Two M4 screws clamp the flat foot of a copper conductor to a ceramic block. This part receives both screws behind the foot and stiffens the foot against a push. Positions are from the upper screw, on the foot's back face.

- Screws: at 0 and 16 mm, tightened to 1.2 N m; their ends reach 5.5 mm past the face.
- Foot: 12.7 mm wide. Its lower end is flat to 25 mm, then turns forward, away from this part.
- Its upper end is turned 23 degrees in plan. It is flat for 8 mm from the screw along that direction, then bends back toward this part.
- Ceramic cheeks, 13 mm apart, stand 1 mm above the foot's back face.
- Load: 60 N, pushing the conductor backward 41 mm below the upper screw.
- Dry indoor air.
- Quantity: 15,000 a year.

One tapped bar does the work of two nuts and cannot spin while the screws are driven from the far side. It is mild steel, 12 x 4 mm, cropped from strip of that width so there are no offcuts, then drilled, tapped and zinc plated. Four millimetres gives the M4 thread one diameter of engagement, and the screws come right through.

The 12 mm width passes between the cheeks with 0.5 mm each side. The lower end runs 9 mm past its screw to the foot's bend, so the copper is backed right up to where it turns forward. The upper end stops 5.5 mm from its screw. Its corner then reaches 7.4 mm along the skewed leg, just short of the bend at 8.

If the plate takes all the bending at the lower screw, the stress is 60 x 25 / 21.3 = 70 MPa across the hole, well under the steel's 235.

The part in FreeCAD (millimetres):

```python
"""Nut plate. Origin: on the face that bears on the foot, at the upper screw."""

import FreeCAD as App
import Part
from FreeCAD import Vector

BLOCK_W = 44
SCREW_X = (19, 35)
STRAP_R = 2
RISER_GAP = 2  # the conductor runs forward past the block's lower edge at this distance
PLATE_W, PLATE_T, PLATE_EDGE = 12, 4, 5.5
SCREW_D = 4
RISER_X = BLOCK_W + RISER_GAP
FOOT_L = RISER_X - STRAP_R - SCREW_X[0]
FOOT_SCREWS = [(x - SCREW_X[0], 0) for x in SCREW_X]

plate = Part.makeBox(PLATE_EDGE + FOOT_L, PLATE_W, PLATE_T,
                     Vector(-PLATE_EDGE, -PLATE_W / 2, -PLATE_T))
for x, y in FOOT_SCREWS:
    plate = plate.cut(Part.makeCylinder(SCREW_D / 2, PLATE_T + 2, Vector(x, y, -PLATE_T - 1)))

result = plate
Part.show(result)
```
